This is the leg-side half of the housing round an exoskeleton's right hip drive. Measure x down from the hip axis, y forward, z outward from the carrying bar's outer face. The bar leans inward 4° from x 148.

The tray lies on the bar, on M4 threads 38 (y 0) and 120 (y ±13) past the lean. The gear case, 47 radius with six lobes of 3.25 radius that reach 50.5 (at 45° from x and every 54° on) and a block 44 wide down to x 80, and a 38 wide motor foot reaching x 146 stand on the bar itself. A 110 × 69 controller sits 7 above the bar, centred 80 past the lean and 16 forward, on four 2.2 tapping screws 100 × 63.2 apart; a 40 × 22 heat pad joins it to the bar at y 0. Cables of 7 mm enter in front at x 92, z 13.5 and leave behind at x 286, z 4. The cover meets the tray at z 32 and follows the bar's lean past x 148, through a bend of 900 radius. Its bosses, 7.2 across, end 5 out from the level of the bar's face, with M3 screws at (50, 45), (112, −23.6), (165, 46) and (334, 42).

The knee's round housing, 54 radius, comes with its centre as near as x 390, y 0. Knocks and sweat only; 50 a year.

The bar carries the load, so the tray only has to enclose and protect. One hand at 50 a year does not pay for a mould this long; it is printed in PA12 with 2.5 mm walls and painted.

The head has 54 mm radius, 1 mm clear of the gear case inside. The front wall runs straight down from it, which leaves 1 mm beside the controller. Windows in the floor let case, motor foot and heat pad reach the bar. The 9.2 mm boss round the cover screw at (112, −23.6) stands over the window's edge, and left round it would touch the foot: 23.6 − 4.6 = 19.0 mm, half the foot's width. So the window is cut up through the whole boss, which gives it the 0.4 mm that the foot has elsewhere. The tail is cut on an arc that clears the knee housing by 2.5 mm at its nearest.

- **Mounting holes:** 6.4 mm with a shallow recess, for flanged metal sleeves, so that creeping nylon does not slacken the screws.
- **Cover joint:** a lip 1.1 mm thick laps inside the cover. The tail's screw hole is a slot, since two long prints shrink unlike.
- **Cables:** two 12 mm grommet holes, each with a block for a clip.
- **Vents:** two groups of six slots on the leg's side.

The model, in CadQuery:

```python
"""Right thigh tray.

Drawn as the left one, with Y rearward. At the end it is mirrored, which makes Y forward, and turned 42 degrees clockwise about the hip axis, seen from outside, as it lies in the printer.
"""

import math
import cadquery as cq


def sin(degrees):
    return math.sin(math.radians(degrees))


def cos(degrees):
    return math.cos(math.radians(degrees))


def tan(degrees):
    return math.tan(math.radians(degrees))


CLEARANCE = {3: 3.4, 4: 4.5, 5: 5.5, 6: 6.6}
TAPPING_PILOT = {2.2: 1.7, 2.9: 2.3}
PLATE, PLATE_BEND = 10, 60  # thickness, inner radius of the bends
KINK, LEAN = 148, 4  # from here the link leans toward the leg
SLOPE = cq.Location((KINK, 0, 0), (0, 1, 0), LEAN)
TRAY_SCREWS = [(38, 0), (120, 13), (120, -13)]
TRAY_SLEEVE_D, TRAY_SLEEVE_FLANGE, TRAY_SLEEVE_PLAY = 6, (9, 0.8), 0.4  # each of these screws tightens on a metal sleeve, so that the tray's creep does not slacken it
CASE_R = 50.5
CASE_WALL_R = 47
BLOCK_W = 44
BLOCK_END = 80
CASE_BLEND = 8.5
CASE_FOOT_W = 38
CASE_FOOT_BLEND = 2.6
LID_SCREW_R = 47.25
LID_SCREWS = [(LID_SCREW_R * cos(a), LID_SCREW_R * sin(a)) for a in range(45, 360, 54)]
WALL = 2.5
HEAD_R = 54
BODY_SIDE = 30
RIDGE_END = 294
TAIL_SIDE, TAIL_ARC, TAIL_CORNER = 22, ((338, -22), (348, -38), (372, -54)), 6
PARTING, DECK, DECK_EDGE, SWEEP_R = 32, 50, 8, 900
CROWN = 72
TRAY_EDGE, LAP, LAP_SKIN, LAP_PLAY = 2, 3, 1.1, 0.3
WINDOW_PLAY, WINDOW_END = 0.4, 147  # the gear case and the mount stand on the bar
COVER_SCREWS = [(50, -45), (112, 23.6), (165, -46), (334, -42)]
COVER_BOSS_D = 7.2
COVER_SEAT = 5
COVER_SCREW_RECESS = 2
COVER_RECESS_D, COVER_FLOAT = 6.2, 1.6  # the screw in the tail stands in a slot, as tray and cover shrink unlike over their length
JOINT_BOARD_AT = (80, -16)
JOINT_BOARD_Z = 7
JOINT_BOARD_HOLES = [(a * 50, b * 31.6) for a in (1, -1) for b in (1, -1)]
VENT, VENT_Y, VENT_PITCH, VENT_COUNT, VENT_GROUPS = (3, 16), -38, 6, 6, (85, 300)  # on the leg's side
HEAT_PAD = (40, 22)
CABLE_D = 7
LEAD_D = 2.4
GROMMET_HOLE = 12
HIP_INLET = 92
INLET_Z = 13.5
OUTLET = (286, 4)
OUTLET_CORNER, OUTLET_SLANT, OUTLET_CLIP_RUN = (318, -38), 28, 48  # the cable turns back from its plug to the outlet
CLIP_AT = (148, -33)
CLIP_T = 1.2
CLIP_SIZES = {CABLE_D: (10, 11.5, 3.2), LEAD_D: (6, 7, 2.4)}  # width, reach and hole of the P-clip for each cable
PRINT_TURN = 42  # trays and covers lie corner to corner in the printer


def on(points, z=0, frame=cq.Location()):
    """Places at these points, at one height."""
    return [frame * cq.Location((x, y, z)) for x, y in points]


def pegs(places, d, depth):
    """Cylinders that reach down from these places."""
    peg = cq.Solid.makeCylinder(d / 2, depth, cq.Vector(0, 0, -depth))
    return cq.Workplane(obj=cq.Compound.makeCompound([peg.moved(place) for place in places]))


def case_window():
    """Room for the round case, with a lobe round each lid screw, its pinion block and its foot."""
    top = cq.Workplane("XY", origin=(0, 0, COVER_SEAT + 0.01))  # from above the cover screws' bosses, as one stands over the window's edge

    def block(length, width):
        return top.center(length / 2, 0).rect(length, width).extrude(-PLATE)

    wall_r = CASE_WALL_R + WINDOW_PLAY
    sharp = (
        top.circle(wall_r).extrude(-PLATE)
        .union(top.pushPoints(LID_SCREWS).circle(CASE_R - LID_SCREW_R + WINDOW_PLAY).extrude(-PLATE))
        .union(block(BLOCK_END + CASE_FOOT_BLEND, BLOCK_W + 2 * WINDOW_PLAY))
    )
    plan = sharp.faces(">Z").val()
    corners = [v for v in plan.Vertices() if abs(math.hypot(v.X, v.Y) - wall_r) < 0.01]
    plan = plan.fillet2D(CASE_BLEND - WINDOW_PLAY, corners)
    return (
        cq.Workplane(obj=cq.Solid.extrudeLinear(plan, cq.Vector(0, 0, -PLATE)))
        .union(block(WINDOW_END, CASE_FOOT_W + 2 * WINDOW_PLAY))
    )


REACH = 450


def floor_z(x):
    return -max(0, x - KINK) * tan(LEAN)


def below(level, radius=SWEEP_R):
    """All that lies under a level which follows the link's lean."""
    run = radius * tan(LEAN / 2)
    return (
        cq.Workplane("XZ", origin=(0, 2 * HEAD_R, 0))
        .moveTo(-KINK, level)
        .lineTo(KINK - run, level)
        .tangentArcPoint((KINK + run * cos(LEAN), level - run * sin(LEAN)), relative=False)
        .lineTo(REACH, level + floor_z(REACH))
        .lineTo(REACH, -CROWN)
        .lineTo(-KINK, -CROWN)
        .close()
        .extrude(4 * HEAD_R)
    )


def housing_plan(inset=0):
    neck, notch = (math.sqrt(HEAD_R**2 - BODY_SIDE**2), BODY_SIDE), (RIDGE_END + math.sqrt(BODY_SIDE**2 - TAIL_SIDE**2), -TAIL_SIDE)
    outline = (
        cq.Workplane("XY")
        .moveTo(*neck)
        .threePointArc((-HEAD_R, 0), (0, -HEAD_R))
        .lineTo(*TAIL_ARC[2])
        .threePointArc(TAIL_ARC[1], TAIL_ARC[0])
        .lineTo(*notch)
        .threePointArc((RIDGE_END + BODY_SIDE, 0), (RIDGE_END, BODY_SIDE))
        .close()
    )
    plan = cq.Face.makeFromWires(outline.val())
    for corner, radius in ((TAIL_ARC[0], TAIL_CORNER), (TAIL_ARC[2], TAIL_CORNER), (neck, DECK_EDGE), (notch, WALL)):
        vertex = min(plan.Vertices(), key=lambda v: math.dist((v.X, v.Y), corner))
        plan = plan.fillet2D(radius, [vertex])
    wire = plan.outerWire()
    return wire.offset2D(-inset)[0] if inset else wire


def column(inset, level):
    """The housing's outline, from far below up to a leaning level."""
    return (
        cq.Workplane(obj=housing_plan(inset))
        .toPending()
        .extrude(2 * (CROWN - 1))
        .translate((0, 0, 1 - CROWN))
        .intersect(below(level))
    )


def wall_port(x, z, y):
    """A workplane on the tray's side wall, looking out."""
    return cq.Workplane(cq.Plane(origin=(x, y, z), xDir=(1, 0, 0), normal=(0, math.copysign(1, y), 0)))


def clip_place(d, x, y, z, turn):
    """Under a cable that passes through this point; the clip's screw lies the way that it is turned."""
    return cq.Location((x, y, z - d / 2 - CLIP_T), (0, 0, 1), turn)


def inlet_clip():
    return clip_place(CABLE_D, *CLIP_AT, INLET_Z, -90)


def outlet_clip():
    x, y = OUTLET_CORNER
    return clip_place(CABLE_D, x - OUTLET_CLIP_RUN * sin(OUTLET_SLANT), y + OUTLET_CLIP_RUN * cos(OUTLET_SLANT), OUTLET[1], OUTLET_SLANT)


def clip_seat(body, place, d, screw_size):
    """Adds a block on the tray's floor under a clip, with the pilot hole for its screw."""
    width, reach, _ = CLIP_SIZES[d]
    x, _, z = place.toTuple()[0]
    height = z - floor_z(x) - WALL / 2
    seat = cq.Workplane(cq.Plane(place)).center(reach / 2, 0).rect(reach + width, width).extrude(-height)
    return body.union(seat).cut(pegs(on([(reach, 0)], frame=place), TAPPING_PILOT[screw_size], height - WALL / 2))


def cover_pegs(d, top, depth):
    """Cylinders at the cover's screws, and a slot at the one in the tail."""
    *near, tail = [(x, y, floor_z(x) + top) for x, y in COVER_SCREWS]
    slot = cq.Workplane("XY", origin=tail).slot2D(COVER_FLOAT + d, d).extrude(-depth)
    return pegs([cq.Location(p) for p in near], d, depth).add(slot)


def tray():
    room = column(WALL, DECK).cut(below(WALL, PLATE_BEND + PLATE + WALL))
    shell = column(0, PARTING).cut(below(0, PLATE_BEND + PLATE))
    shell = shell.faces().filter(lambda face: face.normalAt().z < -0.5).edges("not |Y").fillet(TRAY_EDGE)
    shell = shell.union(column(LAP_SKIN + LAP_PLAY, PARTING + LAP - LAP_PLAY).cut(below(PARTING - 1)))
    shell = shell.cut(room)

    # boss, screw hole, and recess for the head
    for peg in cover_pegs(COVER_BOSS_D + 2, COVER_SEAT, COVER_SEAT - 1.5).solids().vals():
        shell = shell.union(cq.Workplane(obj=peg))
    for d, top, depth in ((CLEARANCE[3], COVER_SEAT, 2 * COVER_SEAT), (COVER_RECESS_D, COVER_SCREW_RECESS, COVER_SEAT)):
        for peg in cover_pegs(d, top, depth).solids().vals():
            shell = shell.cut(cq.Workplane(obj=peg))

    board = on(JOINT_BOARD_HOLES, frame=SLOPE * cq.Location((*JOINT_BOARD_AT, JOINT_BOARD_Z)))
    shell = shell.union(pegs(board, COVER_BOSS_D, JOINT_BOARD_Z - 1))
    shell = shell.cut(pegs(board, TAPPING_PILOT[2.2], JOINT_BOARD_Z - 1.2))
    shell = clip_seat(shell, inlet_clip(), CABLE_D, 2.9)
    shell = shell.cut(case_window())

    pad = cq.Workplane(cq.Plane(SLOPE * cq.Location((JOINT_BOARD_AT[0], 0, 0))))
    shell = shell.cut(pad.box(HEAT_PAD[0] + 1, HEAT_PAD[1] + 1, PLATE))
    for x in VENT_GROUPS:
        vents = cq.Workplane("XY", origin=(x, VENT_Y, floor_z(x))).rarray(VENT_PITCH, 1, VENT_COUNT, 1).box(*VENT, PLATE)
        shell = shell.cut(vents)

    screws = on(TRAY_SCREWS, WALL + 1, SLOPE)
    shell = shell.cut(pegs(screws, TRAY_SLEEVE_D + TRAY_SLEEVE_PLAY, PLATE))
    return shell.cut(pegs(screws, TRAY_SLEEVE_FLANGE[0] + TRAY_SLEEVE_PLAY, TRAY_SLEEVE_FLANGE[1] + 1))


THIGH_PORTS = [(HIP_INLET, INLET_Z, -HEAD_R), (*OUTLET, BODY_SIDE)]


def thigh_tray():
    shell = clip_seat(tray(), outlet_clip(), CABLE_D, 2.9)
    for port in THIGH_PORTS:
        shell = shell.cut(wall_port(*port).circle(GROMMET_HOLE / 2).extrude(-(WALL + 0.5)))
    return shell


result = thigh_tray().mirror("XZ").rotate((0, 0, 0), (0, 0, 1), -PRINT_TURN)
```
